A small door has to close the key slot of a car lock whenever the key is out. The slot is 3.4 mm wide and 8.6 mm high. The hinge is a 1 mm pin, parallel to the slot's long side, 3.4 mm beside the key's centre plane and 0.9 mm behind the cover that has the slot. A coil spring, 1.6 mm across and 2.3 mm long, sits round the middle of the pin and presses the door shut against the cover. The pocket is 9.4 mm high and ends 2.7 mm beyond the centre plane. The 2.8 mm thick key pushes the door inwards; it can open 80 degrees and must then be out of the key's way. Grit, water and frost reach it. 100,000 a year.

Stainless steel 304, 0.3 mm thick, suits something thin, wet and scraped by keys, and a progressive die blanks and curls it in one run.

The flap is 9 mm wide and reaches 5.6 mm from the hinge line. It covers the slot with 0.2 mm to spare at each end and 0.5 mm at the free edge, and still swings free in the pocket. Opened 80 degrees, its tip stands 1.54 mm from the centre plane, just clear of the key's 1.4 mm.

Two knuckles are curled through 270 degrees to an inside radius of 0.6 mm, which runs loosely on the 1 mm pin, so grit doesn't seize it. The 3 mm between them takes the spring. The gap runs 1.2 mm into the flap to clear the coil, which reaches 0.8 mm from the pin's axis, and the spring's leg bears on the metal beyond it. The slot's near edge lies 3.4 - 1.7 = 1.7 mm from the hinge line, so along these 3 mm the flap still covers it by 0.5 mm. A gap of 1.7 mm would leave nothing to spare there, and the knuckles' 0.1 mm of play on the pin could open a slit that wide to grit and water. The free corners are rounded to 0.4 mm.

The model, in FreeCAD:

```python
"""Shutter."""

import FreeCAD as App
import Part
from FreeCAD import Vector

FLAP_L = 5.6
FLAP_W = 9
FLAP_T = 0.3
FLAP_GAP = 3
FLAP_NOTCH = 1.2  # clears the coil, and ends 0.5 short of the slot's near edge
CURL_R = 0.6
CURL = 270


def rounded_plate(length, width, radius):
    """A plate from x = 0, with the two corners at its far end rounded."""
    plate = Part.makeBox(length, width, FLAP_T, Vector(0, -width / 2, 0))
    corners = [
        e for e in plate.Edges
        if e.BoundBox.ZLength > FLAP_T / 2 and e.CenterOfMass.x > length / 2
    ]
    return plate.makeFillet(radius, corners)


notch = rounded_plate(FLAP_NOTCH, FLAP_GAP, 0.2)
flap = rounded_plate(FLAP_L, FLAP_W, 0.4).cut(notch)

# The two knuckles, curled up from the end of the flap
knuckle_y = (FLAP_W + FLAP_GAP) / 4
knuckle_w = (FLAP_W - FLAP_GAP) / 2
knuckles = []
for y in (-knuckle_y, knuckle_y):
    y0 = y - knuckle_w / 2
    y1 = y + knuckle_w / 2
    section = Part.Face(Part.makePolygon([
        Vector(0, y0, 0),
        Vector(0, y1, 0),
        Vector(0, y1, FLAP_T),
        Vector(0, y0, FLAP_T),
        Vector(0, y0, 0),
    ]))
    knuckles.append(
        section.revolve(Vector(0, 0, FLAP_T + CURL_R), Vector(0, 1, 0), CURL)
    )

result = flap.multiFuse(knuckles).removeSplitter()
Part.show(result)
```
